- Back plate of the trunk of a 1.55 kg walking robot. It ties the side frames, neck plate and two hip plates together.
- Datum: middle of the shoulder line; x across, z up, in mm.
- Against its front face lie flanges with M2 threads: side frames at (±36.8, ±10), neck plate at (±29.5, 10.5), upper hip plate at (±9.5, −31.5), lower hip plate at (±9.5, −49.8).
- A controller housing, 67 wide, sits on its rear face and shares the neck and upper hip-plate threads.
- Two servo leads with plugs 7.7 × 2.5 pass at (±14.3, 0).
- The battery lead passes at (0, −41.3) in an oval grommet made for a 20 × 7.5 slot.
- Below z = −26, cable bands run past outside x = ±34.
- Load: 0.4 N m in the plate's plane, from the hips.
- Dry rooms; 1,500 a year.

Every neighbour seats flat on one face or the other, so the plate needs no flanges: 5052-H32 sheet, 1.21 mm, laser-cut with no bends. At 1,500 a year a blanking die is not worth buying.

The outline is 87 mm wide across the side frames and narrows to 62 mm at the waist, which lets the cable bands past. Ten 2.4 mm holes clear the M2 screws.

A 50 × 38 mm window passes both servo plugs and saves mass. Two smaller windows, 12 × 22 mm, flank the grommet slot. That leaves strips 4.5 mm wide beside the slot. If those two took the whole hip moment alone, they would carry 400/24.5 = 16 N each, or 3 MPa, so the openings cost nothing that matters. All window corners are rounded, 3 or 4 mm.

The part in OpenSCAD (millimetres):

```openscad
// Rear frame, drawn flat from the brief's datum: y here is the brief's z, and z = 0 is the front face.

$fn = 96;

T = 1.21; // the stock gauge nearest to 1.2
CLEAR_2 = 2.4;
CASE_H = 33;
WIDE_TOP = 37.8;
REACH = 26; // from the shoulder's roll axis to the outer face of the shoulder servo's horn
ARM_T = 5.5;
DRIVEN_Z = 38;
OUTER_Z = DRIVEN_Z + ARM_T;
YOKE_TOP = 22.5;
SHOULDER_X = 74;
HIP_Z = -88.5; // the hip roll axis
YAW_Z = HIP_Z + YOKE_TOP + OUTER_Z; // the bottoms of the yaw servos, which face up
NECK_Z = 17.5;
SIDE_X = SHOULDER_X - REACH - (OUTER_Z - WIDE_TOP); // inner face of a shoulder frame
SIDE_BOTTOM = -19.5;
PELVIS_Z = YAW_Z - CASE_H - T;
WAIST_W = 62;
SIDE_HOLES = [for (x = [-36.8, 36.8], z = [-10, 10]) [x, z]];
CORNER_HOLES = [for (x = [-29.5, 29.5]) [x, 10.5]];
MOUNT_HOLES = [for (x = [-9.5, 9.5]) [x, -31.5]];
PELVIS_HOLES = [for (x = [-9.5, 9.5]) [x, -49.8]];
WIRE_Z = -41.3;
WIRE_SLOT = [20, 7.5];

// Half an outline and its image across u = 0.
function across(half) =
    concat(half, [for (i = [len(half) - 1 : -1 : 0]) [-half[i][0], half[i][1]]]);

// Round the outer and inner corners of a profile.
module rounded(outer, inner) {
    offset(r = outer) offset(delta = -outer)
        offset(r = -inner) offset(delta = inner)
            children();
}

// Round holes, in a sketch.
module holes(places, diameter) {
    for (p = places)
        translate(p) circle(d = diameter);
}

module rounded_rectangle(w, h, r) {
    offset(r = r) square([w - 2 * r, h - 2 * r], center = true);
}

module body_plan(top) {
    wide = SIDE_X + T;
    waist = WAIST_W / 2;
    rounded(outer = 2, inner = 3)
        polygon(across([
            [wide, top],
            [wide, SIDE_BOTTOM],
            [waist, SIDE_BOTTOM - 6],
            [waist, PELVIS_Z]
        ]));
}

module wire_slot() {
    hull()
        for (side = [-1, 1])
            translate([side * (WIRE_SLOT[0] - WIRE_SLOT[1]) / 2, WIRE_Z])
                circle(d = WIRE_SLOT[1]);
}

module frame() {
    linear_extrude(height = T)
        difference() {
            body_plan(NECK_Z);
            holes(concat(SIDE_HOLES, CORNER_HOLES, MOUNT_HOLES, PELVIS_HOLES), CLEAR_2);
            wire_slot();
            translate([0, -7]) rounded_rectangle(50, 38, 4);
            for (x = [-20.5, 20.5])
                translate([x, -41]) rounded_rectangle(12, 22, 3);
        }
}

frame();
```
